This part carries the left shoulder pivot of a wearable arm support and leads its load down the wearer's back into a cloth pocket. From the pivot's seat, the pocket's mouth lies about 36 mm inward, 119 mm back and 193 mm down, and its foot 75 mm inward, 82 mm back and 385 mm down; the pocket takes a flat strip 42 mm wide and 6 mm thick. The seat receives a 42 mm flange with a 20 mm boss, held by four M3 screws on a 30 mm circle, and a cap below by two more. A snagged arm bends the part with up to 24 N m; it meets sweat and knocks, and 500 are needed a year.

The path from shoulder to pocket turns three times, and a strip of bent plate follows it in one piece. I use 6 mm 5052-H32, which takes the 9 mm inside bend radius, laser cut, bent and powder coated against sweat.

The strip is 42 mm wide to suit the pocket. Three slots take out about 69 g, and each lies in a flat run, away from the bends. Beside the upper 13 mm slot, 29 mm of width is left: 24,000 / (29 × 6² / 6) = 138 MPa, under a yield of about 190. The widest slot, 22 mm, lies low in the pocket, where the back already takes part of the load.

The head is a round seat with a 20.2 mm hole for the boss and six M3 threads, drilled in a jig after bending. The foot has 8 mm corners so that it slides into the cloth.

The part in FreeCAD (millimetres):

```python
"""Frame left.

The part's origin lies on the pivot's axis at the underside of the head, 6 mm below the seat; x runs along the head to the first bend, z up through the seat.
PIVOT_AT and FRAME_KNEES are in the wearer's directions instead: x to the left, y back, z up.
"""

import FreeCAD as App
import Part
from FreeCAD import Vector
from math import atan2, ceil, cos, degrees, radians, sin, tan

PIVOT_AT = (121, -9, 413)  # on the top face of the frame
LEAN_OUT, LEAN_FORWARD = 6, 5
SWING = 14  # with SWING_PARK, it sets how the screw pattern is turned on the seat
SWING_PARK = 95
FRAME_T, FRAME_W, PLATE_BEND_R, PLATE_K = 6, 42, 9, 0.43
FRAME_HEADING, FRAME_TOP_L = 63, 65
FRAME_KNEES = [(136, 92, 352), (90, 115, 245), (46, 73, 27.6)]  # shoulder blade, last bend (26 mm above the pocket's mouth) and foot
FRAME_FACING = [(0.42, 0.7, 0.55), (0.36, 0.9, 0.1), (0.29, 0.95, -0.2)]
FRAME_SLOTS, FRAME_SLOT_R = [(38, 13, 0), (76, 13, 0), (130, 22, 30)], 5  # length, width, shift toward the foot
DISC_D = 42
BOSS_D = 20
HOUSING_PCD, SCREW_ANGLES = 30, (-140, -60, 60, 140)  # uneven, so that each piece fits one way only


def outline(corners):
    """A face through corners (x, y, radius); a radius shrinks to what its two sides have room for."""
    points, marks = [Vector(x, y, 0) for x, y, _ in corners], []
    for k, at in enumerate(points):
        back, on = points[k - 1] - at, points[(k + 1) % len(points)] - at
        half = back.getAngle(on) / 2
        if half > radians(89.8):
            continue
        cut = min(corners[k][2] / tan(half), 0.47 * back.Length, 0.47 * on.Length)
        back.normalize()
        on.normalize()
        crown = at + (back + on).normalize() * (cut * (1 - sin(half)) / cos(half))
        marks.append((at + back * cut, crown, at + on * cut))
    edges = []
    for last, mark in zip(marks[-1:] + marks, marks):
        edges.append(Part.makeLine(last[2], mark[0]))
        if (mark[0] - mark[2]).Length > 1e-6:
            edges.append(Part.Arc(*mark).toShape())
    return Part.Face(Part.Wire(edges))


def polar(radius, angle):
    return Vector(radius * cos(radians(angle)), radius * sin(radians(angle)), 0)


def turned(point, axis, angle):
    position, direction = axis
    return position + App.Rotation(direction, angle).multVec(point - position)


def beyond(line, ahead):
    """A block that fills all that lies ahead of a line across the cutting pattern."""
    block = Part.makeBox(1000, 1000, 100, Vector(0, -500, -50))
    block.Placement = App.Placement(line, App.Rotation(Vector(0, 0, 1), degrees(atan2(ahead.y, ahead.x)))) * block.Placement
    return block


def joined(solids, seams):
    """One solid of a row of solids whose ends meet at the seams."""
    def is_end(face):
        return isinstance(face.Surface, Part.Plane) and any((face.CenterOfMass - seam).Length < 0.01 for seam in seams)
    skin = Part.Compound([face for solid in solids for face in solid.Faces if not is_end(face)])
    skin.sewShape()
    shell = skin.Shells[0]
    if shell.Volume < 0:
        shell.reverse()
    return Part.Solid(shell)


class Course:
    """The underside of a strip: flat runs (start, end, normal), with a roll (axis, angle) between each two.

    The first run starts at the origin and lies on the XY plane, along x.
    """

    def __init__(self, runs, rolls, thick, k=0.5):
        self.runs, self.rolls, self.thick = runs, rolls, thick
        self.flats, self.folds = [App.Placement()], []
        for axis, angle in rolls:
            position, direction = axis
            flat = self.flats[-1]
            centre = flat.inverse().multVec(position)
            hand = 1 if centre.z > 0 else -1
            radius = centre.z - thick if hand > 0 else -centre.z
            ahead = flat.Rotation.multVec(Vector(0, 0, 1)).cross(direction) * hand
            width = radians(angle) * (radius + k * thick)
            local = flat.Rotation.inverted().multVec(ahead)
            self.folds.append((Vector(centre.x, centre.y, 0), Vector(local.x, local.y, 0), width))
            roll = App.Placement(Vector(0, 0, 0), App.Rotation(direction, angle), position)
            self.flats.append(roll * App.Placement(flat.Base - ahead * width, flat.Rotation))

    def flat(self, run, point):
        """Where a point on a run lies in the cutting pattern."""
        local = self.flats[run].inverse().multVec(point)
        return Vector(local.x, local.y, 0)

    def laid(self, point, height=0):
        """Where a point of the cutting pattern comes to lie."""
        for flat, (axis, angle), (line, ahead, width) in zip(self.flats, self.rolls, self.folds):
            past = max((point - line).dot(ahead), 0)
            if past < width:
                return turned(flat.multVec(point - ahead * past + Vector(0, 0, height)), axis, angle * past / width)
        return self.flats[-1].multVec(point + Vector(0, 0, height))

    def middle(self):
        """The middle line in the pattern: both ends of each run."""
        points = []
        for run, (start, end, _) in enumerate(self.runs):
            a, b = self.flat(run, start), self.flat(run, end)
            for point, fold, after in ((a, run - 1, 1), (b, run, 0)):
                if 0 <= fold < len(self.folds):
                    line, ahead, width = self.folds[fold]
                    point = a + (b - a) * (((line - a).dot(ahead) + width * after) / (b - a).dot(ahead))
                points.append(point)
        return points

    def sides(self, width):
        """The pattern's two edges, for a width across the middle line."""
        points, edges = self.middle(), []
        heads = [(b - a).normalize() for a, b in zip(points, points[1:])]
        for point, before, after in zip(points, heads[:1] + heads, heads + heads[-1:]):
            mitre = (before + after).normalize()
            across = Vector(-mitre.y, mitre.x, 0) * (width / 2 / mitre.dot(after))
            edges.append((point + across, point - across))
        return [list(edge) for edge in zip(*edges)]

    def strip(self, width, ends=(0, 0), sweep=100):
        """The cutting pattern of a strip, with a corner radius at each end."""
        count = 2 * len(self.runs)
        port, starboard = self.sides(width)
        for edge in (port, starboard):
            for k in range(count - 3, 0, -2):  # a short roll has one corner
                if self.folds[k // 2][2] < 16:
                    edge[k:k + 2] = [(edge[k] + edge[k + 1]) * 0.5]
            for k in range(len(edge) - 2, 0, -1):
                if degrees((edge[k] - edge[k - 1]).getAngle(edge[k + 1] - edge[k])) < 1.5:
                    del edge[k]
        radii = lambda edge: [ends[0], *[sweep] * (len(edge) - 2), ends[1]]
        return outline([(p.x, p.y, r) for p, r in [*zip(starboard, radii(starboard)), *list(zip(port, radii(port)))[::-1]]])

    def drape(self, blank):
        """The flat blank laid along the course, with its first run on the XY plane."""
        rest, solids, seams, half = blank, [], [], self.thick / 2
        for flat, (axis, angle), (line, ahead, width) in zip(self.flats, self.rolls, self.folds):
            solids.append(rest.cut(beyond(line, ahead)).transformed(flat.toMatrix()))
            steps, across, sections = max(ceil(angle / 10), ceil(width / 3), 4), Vector(-ahead.y, ahead.x, 0), []
            for step in range(steps + 1):
                at = line + ahead * (width * step / steps) + Vector(0, 0, half)
                cut = rest.common(Part.makeLine(at - across * 500, at + across * 500))
                c = sorted((v.Point for v in cut.Vertexes), key=across.dot)
                corners = [self.laid(c[i], h) for i, h in ((0, -half), (-1, -half), (-1, half), (0, half))]
                sections.append(Part.makePolygon(corners + corners[:1]))
            solids.append(Part.makeLoft(sections, True, False, False, 8))
            seams += [Part.Face(section).CenterOfMass for section in (sections[0], sections[-1])]
            rest = rest.common(beyond(line + ahead * width, ahead))
        solids.append(rest.transformed(self.flats[-1].toMatrix()))
        return joined(solids, seams)


def through(points, facing, radii, thick, k=0.5):
    """A course through corner points; each run faces as nearly as it can the given way."""
    runs, rolls = [], []
    for start, end, normal in zip(points, points[1:], facing):
        along = (end - start).normalize()
        runs.append((start, end, (normal - along * normal.dot(along)).normalize()))
    for (_, corner, before), (_, end, after), radius in zip(runs, runs[1:], radii):
        depth = radius + thick if (end - corner).dot(before) > 0 else -radius
        position = corner + (before + after) * (depth / (1 + before.dot(after)))
        rolls.append(((position, before.cross(after).normalize()), degrees(before.getAngle(after))))
    return Course(runs, rolls, thick, k)


PIVOT = App.Placement(Vector(*PIVOT_AT), App.Rotation(Vector(1, 0, 0), LEAN_FORWARD) * App.Rotation(Vector(0, 1, 0), LEAN_OUT))
PARK_HEADING = SWING + SWING_PARK
FRAME_TOP = PIVOT * App.Placement(Vector(0, 0, -FRAME_T), App.Rotation(Vector(0, 0, 1), FRAME_HEADING))
FRAME_THREADS = [polar(HOUSING_PCD / 2, angle + PARK_HEADING - FRAME_HEADING) for angle in (*SCREW_ANGLES, 0, 180)]
HOME = FRAME_TOP.inverse()  # from the wearer's directions to the part's
FRAME = through([Vector(0, 0, 0), Vector(FRAME_TOP_L, 0, 0), *[HOME.multVec(Vector(*knee)) for knee in FRAME_KNEES]],
                [Vector(0, 0, 1), *[HOME.Rotation.multVec(Vector(*facing)) for facing in FRAME_FACING]],
                [PLATE_BEND_R] * 3, FRAME_T, PLATE_K)


def make_frame_left():
    ends = FRAME.middle()
    blank = FRAME.strip(FRAME_W, (0, 8), 15).extrude(Vector(0, 0, FRAME_T))
    blank = blank.fuse(Part.makeCylinder(DISC_D / 2 + 0.3, FRAME_T)).removeSplitter()
    holes = [Part.makeCylinder(BOSS_D / 2 + 0.1, FRAME_T)]
    for start, end, (length, width, shift) in zip(ends[2::2], ends[3::2], FRAME_SLOTS):
        x, y = length / 2, width / 2
        slot = outline([(px, py, FRAME_SLOT_R) for px, py in ((-x, -y), (x, -y), (x, y), (-x, y))]).extrude(Vector(0, 0, FRAME_T))
        along = end - start
        middle = (start + end) * 0.5 + (end - start).normalize() * shift
        slot.Placement = App.Placement(middle, App.Rotation(Vector(0, 0, 1), degrees(atan2(along.y, along.x))))
        holes.append(slot)
    for point in FRAME_THREADS:
        holes.append(Part.makeCylinder(3 / 2, FRAME_T, point))  # M3
    for hole in holes:
        blank = blank.cut(hole)
    return FRAME.drape(blank)


result = make_frame_left()
Part.show(result)
```
